- Carries the arm that presses a syringe barrel down; slides and turns by hand.
- Heights from the deck's top face, with a 22.5 mm barrel clamped.
- Arm: underside at 37.2, 14 thick, with an M5 thread in its upper 9 mm. A knob with an M5 thread 7.5 deep sits on top.
- Guide: bore 8.1, from 15 above to 22.5 below.
- A spring pushes down on a washer, 1.6 thick with an 8.4 hole, whose top is at -46.5. The post must hold that washer.
- From here it rises 24 and sinks up to 20.2. The housing's floor is at -73.5.
- Spring force up to 14 N; the arm presses 28 from the axis.
- It goes in from below, and the arm is fitted after that, so it must be turned from its lower end.
- Lightly greased, wiped with ethanol. 400 a year.

A smooth, rust-free sliding surface matters more than strength: even in the 4 mm core of an M5 stud, 14 N x 28 mm gives only about 60 MPa. I take 303 stainless, turned and then ground to 7.95, which leaves 0.15 play in the guide.

The top steps down to an M5 stud 20 long. Its shoulder seats against the arm, the arm's thread takes the middle, and 6 mm stands out for the knob, which can lock the joint.

Near the bottom a groove, 6 across and 0.8 wide, holds a standard clip under the washer. Washer and spring are slid on from the stud's end and rest on the clip. Below the groove 2.8 mm of post remains, making 88.8 under the shoulder. At its lowest the end is near -72, still clear of the floor.

A screwdriver slot 1.5 wide and 1.2 deep in the end face turns the post into the arm. Both ends of the sliding part are chamfered.

The part in build123d (millimetres):

```python
"""Clamp post, stud upward. The solid's z = 0 is the shoulder under the arm, ARM_Z above the deck's top face."""

import math
from build123d import *

SHEET = 1.5
V_APEX = 10
CLIP_T = 0.7
GROOVE_W = 0.8
BARREL_D = 22.5
SYRINGE_Z = V_APEX + BARREL_D / 2 * math.sqrt(2)
ARM_Z = SYRINGE_Z + BARREL_D / 2
POST_D, POST_PLAY = 8, 0.05
STUD_D = 5
STUD_L = 20
DRIVER_W = 1.5
DRIVER_DEPTH = 1.2
LIFT = 24
BUSH_DOWN = 19.5
BUSH_FLANGE = 1.5
CLIP_D, POST_TAIL, SPRING_SEAT_T = 6, 3.5, 1.6
SPRING_TOP = -SHEET - BUSH_FLANGE
SPRING_Z = SPRING_TOP - BUSH_DOWN - LIFT
CLIP_Z = SPRING_Z - SPRING_SEAT_T  # its upper face
POST_L = ARM_Z - CLIP_Z + POST_TAIL
UP = (Align.CENTER, Align.CENTER, Align.MIN)


def turned(*corners):
    """A solid of revolution about z, from (radius, z) corners."""
    with BuildPart() as part:
        with BuildSketch(Plane.XZ):
            Polygon(*corners, align=None)
        revolve(axis=Axis.Z)
    return part.part


r, stud, groove = (POST_D - POST_PLAY) / 2, STUD_D / 2, POST_TAIL - POST_L - CLIP_T
with BuildPart() as post:
    add(turned((0, -POST_L), (r - 0.4, -POST_L), (r, 0.4 - POST_L), (r, groove), (CLIP_D / 2, groove), (CLIP_D / 2, groove + GROOVE_W), (r, groove + GROOVE_W),
               (r, -0.3), (r - 0.3, 0), (stud, 0), (stud, STUD_L - 0.5), (stud - 0.5, STUD_L), (0, STUD_L)))
    with Locations((0, 0, -POST_L)):  # slot for the screwdriver
        Box(POST_D, DRIVER_W, DRIVER_DEPTH, align=UP, mode=Mode.SUBTRACT)

result = post.part
```
